- Spreads the clamping load on the outer face of a drone's carbon propeller hub.
- Hub: 50 mm across, 24 mm thick, with a central hole for a 10 mm stud.
- Four M5 × 35 cap screws on a 36 mm circle pass through 5.3 mm holes and clamp the hub to the crankshaft's flange. Their heads are 8.5 mm across. They need at least 7 mm of thread in the flange, which is 12 mm deep.
- A central M10 nut, 24 mm across, tightens on the same face.
- Clamping: take 3 kN a screw. Drive: 6.1 N m at 7,000 rpm, with the vibration of a two-cylinder engine.
- Weather, fuel mist and exhaust.
- 60 pieces a year.

A screw head alone bears on 35 mm² of carbon, which is 86 MPa at 3 kN. The laminate would crush slowly and the screws would loosen. A plate under the heads widens that area.

At 3.04 mm thick the load spreads to a circle of about 14.6 mm, or 145 mm², and the pressure falls to 21 MPa. The screws keep 35 - 24 - 3 = 8 mm of thread, 1 mm more than they need. A plate over 4 mm would cost them their grip.

It is a flat disc as wide as the hub, laser-cut from 6061-T6 and tumbled to take the burr off the face that lies on the carbon. Bare aluminium corrodes where it lies wet on carbon, and the clamp would slacken, so the disc is then anodised all over, 20 µm thick, and sealed before it is fitted. About half of the coat grows outward, so the disc gains 0.02 mm in thickness and each hole loses as much in width, which neither the thread nor the clearances notice. The middle hole is 10.5 mm and the four others are 5.5 mm. These clearances keep the disc from fighting the hub over who centres on the stud. One disc under nut and screws also can't turn as they are tightened, as loose washers would.

The model, in CadQuery:

```python
"""Pusher washer."""

import cadquery as cq

PUSHER_HUB = (50, 24)
PUSHER_PCD = 36
PUSHER_WASHER = 3.04

# Anodised all over, 0.02 thick, and sealed, because it lies on carbon
result = (
    cq.Workplane("XY")
    .circle(PUSHER_HUB[0] / 2)
    .circle(10.5 / 2)
    .polarArray(PUSHER_PCD / 2, 45, 360, 4)
    .circle(5.5 / 2)
    .extrude(PUSHER_WASHER / 2, both=True)
)
```
